This is the left side cover of a benchtop instrument cabinet. It closes the side, admits cooling air and comes off for service from the rear only.

Take x forward from the cabinet's centre, heights from the bench, and depths inward from the cabinet's left face.

- Front wall: inner face at x = 300. Two 4 mm studs stand 6.5 mm back from it, 13 mm in, at heights 60 and 380.
- Rear wall: outer face at x = -299, with M4 threads 24 mm in, at heights 48 and 395. Its side flange runs forward 15 mm in, from height 15 to 446.
- The top cover's lower edge is at height 421.
- The control board lies inside at x = 30 to 200, height 263. A fan at the rear draws air across it.

Mains and high voltage are inside: fingers must stay out and the panel must be earthed. It carries only its own weight. 15 to 35 °C, occasional solvent wiping. Yearly need: 500.

Screws are allowed only at the rear, so the front has to hook on. The 22 mm front flange has two 4.8 mm holes that slide over the studs. The 30 mm rear flange takes two screws.

The panel is 1 mm steel, laser-cut, bent on four sides and powder coated. The rear flange is kept free of paint, so its screws earth the panel.

The top flange is only 12 mm wide. It passes beside the rear wall's flange with 3 mm to spare, where one of 22 mm would strike it. The bottom flange runs below that wall and can be 22 mm, which stiffens the long edge. The panel ends 4 mm below the top cover.

Air enters through 60 slots of 31 × 2.2 mm, beside and above the front part of the control board. They open 60 × 67 mm² = 40 cm², and at 2.2 mm wide they keep fingers out. All slots are alike, with 2.7 mm of steel between rows.

The model, in build123d:

```python
"""Left panel. Its origin is the middle of its outer face, at height 211.5; x looks forward, y down and z into the cabinet."""

from build123d import *

FWD = (1, 0, 0)
AFT = (-1, 0, 0)
RIGHT = (0, 1, 0)
LEFT = (0, -1, 0)
UP = (0, 0, 1)
ABOVE, BELOW = (Align.CENTER, Align.CENTER, Align.MIN), (Align.CENTER, Align.CENTER, Align.MAX)
CUT = Mode.SUBTRACT


def at(point, way=UP, x_dir=None):
    """A place whose z axis looks along way."""
    return Plane(point, x_dir=x_dir or (RIGHT if way[0] else FWD), z_dir=way).location


DEPTH, WIDTH, HEIGHT = 600, 350, 450
SKIN = 1
SHEET = 1.5
FRONT = DEPTH / 2 + SHEET
PANEL_LOW, PANEL_HIGH, COVER_H = 6, 417, 29
VENT_L, VENT_W, VENT_PITCH, VENT_COLUMNS, VENT_ROWS = 31, 2.2, 4.9, 36, 30
VENT_X, VENT_Z = 167, 335
LEFT_PANEL = at((0, -WIDTH / 2, (PANEL_LOW + PANEL_HIGH) / 2), RIGHT)
COVER_Z = HEIGHT - COVER_H / 2
HOOK_STUDS = [at((FRONT, s * y, z), AFT) for y, z in ((162, 60), (162, 380), (60, COVER_Z)) for s in (-1, 1)]
COVER_SCREWS = [at((-DEPTH / 2, s * y, z), AFT) for y, z in ((151, 48), (151, 395), (120, COVER_Z)) for s in (-1, 1)]


def slab(w, h, r, low, high, centre=(0, 0), taper=0):
    with BuildPart() as p:
        with BuildSketch(Plane.XY.offset(low)), Locations(centre):
            RectangleRounded(w, h, r) if r else Rectangle(w, h)
        extrude(amount=high - low, taper=taper)
    return p.part


def within(place, spots):
    """Spots of the product, as the piece at place sees them."""
    return Locations(*[place.inverse() * spot for spot in spots])


def holes(place, spots, d, depth=6):
    with within(place, spots):
        Cylinder(d / 2, depth, align=BELOW, mode=CUT)


def counterbores(place, spots, d, height):
    with within(place, spots):
        Cylinder(d / 2, height, align=ABOVE, mode=CUT)


def folded(line, t, width, radius):
    """A strip along x, bent to a middle line of (y, z)."""
    with BuildPart() as p:
        with BuildLine(Plane.YZ.offset(-width / 2)) as path:
            FilletPolyline(*line, radius=radius + t / 2)
        with BuildSketch(Plane((0, *line[0]), x_dir=FWD, z_dir=Vector(0, *line[1]) - Vector(0, *line[0]))):
            Rectangle(width, t)
        sweep(path=path.line)
    return p.part


def tray(w, h, t, walls, lip=0):
    """A sheet pan on z = 0. walls: flange heights at +x, +y, -x, -y; those at y may have a lip."""
    east, north, west, south = (3 * t * bool(wall) for wall in walls)
    flat_w, flat_h, x, y = w - east - west, h - north - south, (west - east) / 2, (south - north) / 2
    with BuildPart() as p:
        add(slab(flat_w, flat_h, 0, 0, t, (x, y)))
        for k, (high, edge) in enumerate(zip(walls, ((w / 2, y), (x, h / 2), (-w / 2, y), (x, -h / 2)))):
            if high:
                top = [(-t / 2, high - t / 2), (lip, high - t / 2)] if lip and k % 2 else [(-t / 2, high)]
                add(Pos(*edge) * Rot(Z=90 * k - 90) * folded([(-3 * t, t / 2), (-t / 2, t / 2), *top], t, flat_w if k % 2 else flat_h, t))
    return p.part


def vents(columns, rows):
    with BuildPart() as p:
        with BuildSketch(), GridLocations(VENT_COLUMNS, VENT_PITCH, columns, rows):
            SlotOverall(VENT_L, VENT_W)
        extrude(amount=2 * SKIN, both=True)
    return p.part


place = LEFT_PANEL
walls = (22, 22, 30, 12)
vent_z = VENT_Z

with BuildPart() as p:
    add(tray(DEPTH, PANEL_HIGH - PANEL_LOW, SKIN, walls))
    with within(place, [at((VENT_X, place.position.Y, vent_z), LEFT)]):
        add(vents(2, VENT_ROWS), mode=CUT)
    holes(place, COVER_SCREWS, 4.5)
    counterbores(place, HOOK_STUDS, 4.8, 8)

result = p.part
```
